Each outrigger bracket on our demolition robot needs its foot tied to the nose of the chassis floor. Please design that tie.

Datum is the tapped M16 hole in the floor's nose. The second M16 hole, in a lug on the bracket, lies 190.7 mm further out along the machine and 351.1 mm across. Both are in 20 mm plate with their top faces level. The floor's edge is 27 mm beyond the first hole, and the bracket's upright plate stands 30 mm beside the second.

With 30 kN on the pad, the tie's share is about 20 kN along its length, pull or push. The power unit and the tank slide out over the floor here, so it has to come off with a hand key. Outdoors, with rubble about. 200 a year.

The two holes are 399.5 mm apart on one level, so a straight flat bar does it. It is laser-cut from 20 mm S355, with a 17.5 mm clearance hole at each end for an M16 screw. With two screws out it lifts away.

The bar is 48 mm wide with round ends. Its 24 mm end radius stays inside the floor's edge at one end and clears the bracket plate by 6 mm at the other. Beside a hole 30.5 x 20 mm is left, and 20 kN gives 33 MPa there. In push, the Euler load of the 20 mm thickness over 400 mm is about 400 kN, above what the steel itself bears, so buckling is no danger. That is far more than the load asks, but the bar lies where rubble and boots land on it.

CAD program (build123d, mm):

```python
"""Nose stay."""

import math
from build123d import *

CLEARANCE = {3: 3.4, 4: 4.5, 5: 5.5, 6: 6.6, 8: 9, 10: 11, 12: 13.5, 16: 17.5, 18: 20}
LEG_PIVOT, LEG_SPLAY = (1091, 525, 228), 45
STAY_T = 20
STAY_W = 48
STAY_LUG_AT = (-85, 110)
NOSE_STAY_END = (918, 36)


def polar(radius, angle, at=(0, 0)):
    return (at[0] + radius * math.cos(math.radians(angle)), at[1] + radius * math.sin(math.radians(angle)))


def heading(p, q):
    return math.degrees(math.atan2(q[1] - p[1], q[0] - p[0]))


def carried(point, at, angle):
    """Where a point of a link lies when the link's origin is at `at` and its x axis at `angle`."""
    return polar(math.hypot(*point), angle + heading((0, 0), point), at)


def holes(d, spots, plane=Plane.XY, depth=None):
    """Holes square to the plane in the piece that is being built: right through, or `depth` to each side of it."""
    with Locations(*(plane.location * Pos(*spot) for spot in spots)):
        Hole(d / 2, depth)


STAY_FOOT = carried((STAY_LUG_AT[0], -STAY_LUG_AT[1]), LEG_PIVOT, LEG_SPLAY)

length = math.dist(NOSE_STAY_END, STAY_FOOT)
with BuildPart() as bar:
    with BuildSketch():
        with Locations((length / 2, 0)):
            SlotCenterToCenter(length, STAY_W)
    extrude(amount=STAY_T)
    holes(CLEARANCE[16], [(0, 0), (length, 0)])

result = bar.part
```
